- The pivot on which a drone's folding propeller blade turns.
- Datum: the lower of two plates that hold the blade's root; the upper one is fixed 14 mm above it.
- Between the plates lie the blade's eye, 11 mm thick with a lined 12 mm bore, and a plastic (acetal) washer of 1.5 mm on each side, outside 34 mm, bore 12.2 mm.
- An M8 screw runs through plates and bush, with a locknut. Tightening it must set how stiffly the blade swings, yet never jam the blade.
- Load: 3.6 kN outward at full speed.
- Motion: about 99 degrees each way, by hand, then small movements in flight.
- No grease; rain and dust.
- 800 a year.

Without grease and in the rain, the pivot needs a smooth surface that does not rust. Stainless 303 also turns cleanly, which suits 800 pieces a year: drilled and turned from bar, parted off, then faced to length.

Length is the size that matters: the locknut must draw the plates onto the washers to set the drag, and the bush must stop the plates before the blade jams. With washers of 1.5 mm no length does both, as eye and washers fill the 14 mm between the plates. A bush of 13.6 mm would then meet the plates only when the washers had given way by 0.4 of their 3 mm. Acetal yields at about 65 MPa, which on 791 mm² takes 51 kN, more than an M8 screw bears.

The washers' designer is therefore asked for washers of 1 mm each, and for a stainless wave spring washer (bore 12.2 mm, outside at most 34 mm, 0.4 mm thick, at least 1.5 mm high when free) between one of them and its plate. Pressed flat, all this fills 11 + 2 × 1 + 0.4 = 13.4 mm. The bush is 13.6 mm to suit: the nut sets the drag through the spring, and the plates stop on the bush with 0.2 mm to spare. With the 1.5 mm washers the nut can still jam the blade, so the bush must not be fitted with those.

Outside it is 11.8 mm, which gives the eye 0.2 mm of play and passes through both washers and the spring. The 8.5 mm bore slips over the M8 screw. At full speed the eye presses on it with 3,600 / (11.8 × 11) = 28 MPa.

Chamfers of 0.3 mm on the outer edges help it into the eye without scraping the lining.

CAD program (OpenSCAD, mm):

```openscad
// Blade bush.

$fn = 96;

HUB_GAP = 14;
EYE_BORE = 12;
BLADE_BUSH_L = HUB_GAP - 0.4;  // short, so that the pivot's locknut sets the blade's drag; 0.2 over eye, 1 mm washers and flat spring, so that it can't jam the blade
BLADE_BUSH_R = EYE_BORE / 2 - 0.1;
BLADE_BUSH_BORE_R = 4.25;
CHAMFER = 0.3;

BLADE_BUSH_OUTLINE = [
    [BLADE_BUSH_BORE_R, 0],
    [BLADE_BUSH_R - CHAMFER, 0],
    [BLADE_BUSH_R, CHAMFER],
    [BLADE_BUSH_R, BLADE_BUSH_L - CHAMFER],
    [BLADE_BUSH_R - CHAMFER, BLADE_BUSH_L],
    [BLADE_BUSH_BORE_R, BLADE_BUSH_L]
];

rotate_extrude()
    polygon(BLADE_BUSH_OUTLINE);
```
